Cover the front right corner of a pallet robot, leaving its safety scanner a clear view.

- **Datum:** front face (back positive), side face (inward positive), ground. The body's corner radius is 60 mm.
- **Extent:** side panel from 214 back, 1.5 mm thick, flush outside, notched as far as 290 back between z = 61 and 91 for the scanner's groove and a screw; front edge 217.5 inward; steel rail up to z = 50; deck sheet from z = 167.
- **M5 threads, side wall 9 inward:** 196 and 227 back, z = 152; the second also holds the panel.
- **M5 thread, front plate 9 back:** 178.5 inward, z = 113.
- **M5 threads, lugs 23.5 inward:** 200 and 228 back, z = 76.
- **Scanner:** axis 50 back, 49.5 inward; head 46 mm across; view open from z = 61 to 91, along both faces.
- **Light:** 13 mm high lens at z = 152, round the corner from 125 back to 133.5 inward, with a flange behind the skin.
- Knocks from carts; coloured finish. 200 a year.

This corner combines a curved skin, a deep groove, a window and sunk screw seats. Folded sheet can't form that in one piece. At 200 a year a mould is justified, so I choose ABS, which takes knocks and paint, with 3 mm walls.

The scanner's groove is open from z = 61 to 91 and follows a slanting back wall, so the beam can sweep to within 17.5° of either face (11 mm out at 35 mm along), or 235° in all. The wedge nearer to each face is blind: the scanner's stopping fields can't cover it, and it is left to the robot's contact strips. That misses the brief's view along both faces. No groove can give it from an axis 50 mm inside them: the scanner must move out at the corner until its axis is just past both faces, with the steel rail and its contact strip led round below it to take the knocks, and the groove redrawn to suit. A well lets the scanner's head in.

One side screw and the front screw sit in 22 mm square pockets, 6 mm deep. With the 3 mm wall behind, each pocket's floor lands exactly on steel 9 mm in, so tightening doesn't bend the skin. Two more screws hide in the groove.

A lip reaches 24 mm behind the side panel, 1.5 mm in. It hides the seam, and a boss on it backs the screw shared with the panel. The lens's flange is glued to the skin's plain inner face behind the window; the program's rebate only keeps that space free, and cuts nothing from this housing.

Pockets, bosses and groove have 0.75° of draft, so the mould's cores can withdraw.

The model, in build123d:

```python
"""Front right housing.

x runs forward from the robot's middle, y to its left, z up from the ground. The brief's front face is x = 600,
and its side face is y = -534.5. The housing is drawn on the left and mirrored at the end.
"""

import math
from build123d import *

HALF_L, HALF_W, CORNER_R = 600, 534.5, 60
DECK = 170
SLOT_OUT = 317
COVER_T = 3
COVER_SKIRT_Z = 117
SEAM, PLAY, DRAFT = 0.5, 0.2, 0.75
SKIN, SKIN_Z, PANEL_T, LAP = 3, 50.5, 1.5, 24
FRONT_SEAM, REAR_SEAM = 386, 360
GROOVE_Z = (61, 91)
GROOVE = [(310, HALF_W - PANEL_T), (515, 496), (561, 450), (574, SLOT_OUT)]
LIGHT_Z, LIGHT_H, LIGHT_R, LIGHT_Y, FRONT_LIGHT_X, REAR_LIGHT_X = 152, 13, 3, 401, 475, 458
POCKET, POCKET_DEPTH, SKIN_SCREW_Z, POCKET_OFFSET, PANEL_OFFSET = 22, 6, 152, 18, 13
END_POCKET, GROOVE_SCREW_X, GROOVE_SCREW_Z, LUG_Y = (356, 113), {1: (372, 400), -1: (385,)}, 76, 511  # two screws in a front groove, one in a rear one
STOP_X, STOP_Z, STOP_POCKET, BUTTON_HOLE = -431, 123, 40, 22.3  # IEC 60947-5-1 22 mm hole
SIDE_Y = 525.5
OVER_GROOVE = GROOVE_Z[1] + 2 * SKIN
CLEAR = {3: 3.4, 4: 4.5, 5: 5.5, 6: 6.6, 8: 9, 10: 11}
X, Y, Z = Vector(1, 0, 0), Vector(0, 1, 0), Vector(0, 0, 1)
CUT, KEEP = Mode.SUBTRACT, Mode.INTERSECT
STANDING = (Align.CENTER, Align.CENTER, Align.MIN)


def at(origin, z=Z, x=None):
    return Location(Plane(origin=origin, z_dir=z, x_dir=x if x is not None else (Y if abs(Vector(z).X) > 0.9 else X)))


def about(middle, length):
    return middle - length / 2, middle + length / 2


def panel(xs, ys, mode=Mode.ADD, r=0):
    """A rectangle of the sketch, from edge to edge."""
    size = abs(xs[1] - xs[0]), abs(ys[1] - ys[0])
    with Locations((sum(xs) / 2, sum(ys) / 2)):
        RectangleRounded(*size, r, mode=mode) if r else Rectangle(*size, mode=mode)


def outline(points, mode=Mode.ADD):
    area = sum(a[0] * b[1] - a[1] * b[0] for a, b in zip(points, [*points[1:], points[0]]))
    Polygon(*(points if area > 0 else points[::-1]), align=None, mode=mode)


def block(xs, ys, zs, mode=Mode.ADD):
    with Locations((sum(xs) / 2, sum(ys) / 2, sum(zs) / 2)):
        Box(abs(xs[1] - xs[0]), abs(ys[1] - ys[0]), abs(zs[1] - zs[0]), mode=mode)


def rods(d, starts, way, length, mode=Mode.ADD):
    with Locations(*[at(p, way) for p in starts]):
        Cylinder(d / 2, length, align=STANDING, mode=mode)


def bores(d, starts, way, length):
    rods(d, starts, way, length, CUT)


def plan(inset=0, mode=Mode.ADD):
    """The body's outline from above."""
    RectangleRounded(2 * (HALF_L - inset), 2 * (HALF_W - inset), CORNER_R - inset, mode=mode)


def light_band(start, inset, depth, grow=0):
    """Plan of a band that runs round a corner."""
    with BuildSketch() as band:
        plan(inset)
        plan(inset + depth, CUT)
        x, y = start - 1.5 * grow, LIGHT_Y - 1.5 * grow
        outline([(x - 20, HALF_W - 20), (x + 100, HALF_W + 100), (HALF_L + 100, y + 100), (HALF_L - 20, y - 20)], KEEP)
    return band.sketch


def light_corners(start, grow=0):
    """A prism along the corner's diagonal that rounds both ends of a light's band."""
    a, b = Vector(start - 1.5 * grow, HALF_W), Vector(HALF_L, LIGHT_Y - 1.5 * grow)
    across = Vector(1, -1).normalized()
    with BuildPart() as prism:
        with BuildSketch(Plane((a + b) / 2, across, (1, 1, 0))):
            RectangleRounded((b - a).dot(across) - PLAY, LIGHT_H + 2 * grow + PLAY, LIGHT_R + grow)
        extrude(amount=100, both=True)
    return prism.part


def layer(low, high, draft=DRAFT):
    """A slab between two heights that thins inward from the side and from the end; with a negative draft it thickens."""
    lean = math.tan(math.radians(draft))
    with BuildPart() as slab:
        for plane, face, mode in ((Plane.XZ, HALF_L, Mode.ADD), (Plane.YZ, HALF_W, Mode.ADD if draft > 0 else KEEP)):
            with BuildSketch(plane):
                outline([(face - depth, z + way * lean * depth) for z, way, depths in ((low, 1, (-20, 320)), (high, -1, (320, -20))) for depth in depths])
            extrude(amount=HALF_L + 20, both=True, mode=mode)
    return slab.part


def pad(point, way, size, depth, square=True):
    """A drafted boss or pocket."""
    with BuildPart() as solid:
        with BuildSketch(Plane(at(point, way))):
            RectangleRounded(size, size, 2) if square else Circle(size / 2)
        extrude(amount=depth, taper=DRAFT)
    return solid.part


def housing_seats(end):
    """Sunk seats: the middle on the outer face, the way in, the size, the depth and the hole."""
    seam = FRONT_SEAM if end > 0 else REAR_SEAM
    return [(Vector(seam + POCKET_OFFSET, HALF_W, SKIN_SCREW_Z), -Y, POCKET, POCKET_DEPTH, CLEAR[5]), (Vector(HALF_L, *END_POCKET), -X, POCKET, POCKET_DEPTH, CLEAR[5]),
            *[(Vector(x, HALF_W - SKIN, GROOVE_SCREW_Z), -Y, 16, HALF_W - LUG_Y - 2 * SKIN, CLEAR[5]) for x in GROOVE_SCREW_X[end]],
            *[(Vector(-STOP_X, HALF_W, STOP_Z), -Y, STOP_POCKET, POCKET_DEPTH, BUTTON_HOLE)] * (end < 0)]


def scanner_groove(wall=0):
    back = [(x, y - wall) for x, y in GROOVE[:2]] + [(x - wall, y) for x, y in GROOVE[2:]]
    with BuildPart() as groove:
        with BuildSketch():
            outline(back + [(HALF_L + 5, SLOT_OUT), (HALF_L + 5, HALF_W + 5), (GROOVE[0][0], HALF_W + 5)])
        extrude(amount=DECK)
        add(layer(GROOVE_Z[0] - wall, GROOVE_Z[1] + wall), mode=KEEP)
    return groove.part


def scanner_well():
    with BuildPart() as well:
        with BuildSketch():
            plan(7.5)
            panel((GROOVE[1][0] - 1, HALF_L), (GROOVE[2][1] - 1, HALF_W), KEEP)
        extrude(amount=OVER_GROOVE, taper=DRAFT)
    return well.part


end = 1
side = -1

seam, light = (FRONT_SEAM, FRONT_LIGHT_X) if end > 0 else (REAR_SEAM, REAR_LIGHT_X)
lap_y = HALF_W - PANEL_T
with BuildPart() as housing:
    with BuildSketch():
        plan()
        panel((0, seam), (lap_y, HALF_W), CUT)
    extrude(amount=DECK)
    add(scanner_groove(SKIN), mode=KEEP)
    with BuildSketch():
        plan()
        plan(SKIN, CUT)
        panel((seam, HALF_L), (SLOT_OUT, HALF_W), KEEP)
        panel((seam - LAP, seam + SKIN), (lap_y - SKIN, lap_y))  # lap behind the side panel
    extrude(amount=DECK)
    add(layer(SKIN_Z, DECK - COVER_T - SEAM), mode=KEEP)
    for point, way, size, depth, _ in housing_seats(end):
        add(pad(point, way, size + 2 * SKIN, depth + SKIN))
    add(pad((seam - PANEL_OFFSET, lap_y, SKIN_SCREW_Z), -Y, 12, lap_y - SIDE_Y, False))
    bores(CLEAR[5], [(seam - PANEL_OFFSET, SIDE_Y, SKIN_SCREW_Z)], Y, lap_y - SIDE_Y)
    add(scanner_groove(), mode=CUT)
    add(scanner_well(), mode=CUT)
    for point, way, size, depth, hole in housing_seats(end):
        add(pad(point, way, size, depth), mode=CUT)
        bores(hole, [point], way, depth + SKIN)
    window, rebate = (extrude(light_band(light, inset, depth, grow), DECK, mode=Mode.PRIVATE) & layer(*about(LIGHT_Z, LIGHT_H + 2 * grow), -DRAFT)
                      for inset, depth, grow in ((-1, SKIN + 2, 0.3), (SKIN, 10, 2.5)))
    add(window & Pos(0, 0, LIGHT_Z) * light_corners(light, 0.3), mode=CUT)
    add(rebate, mode=CUT)
    if end < 0:  # rear housings only: room for a fork's cable chain
        block((seam, HALF_L), (0, SLOT_OUT + COVER_T), (0, COVER_SKIRT_Z), CUT)
    for flip, plane in ((end, Plane.YZ), (side, Plane.XZ)):
        if flip < 0:
            mirror(about=plane, mode=Mode.REPLACE)

result = housing.part
```
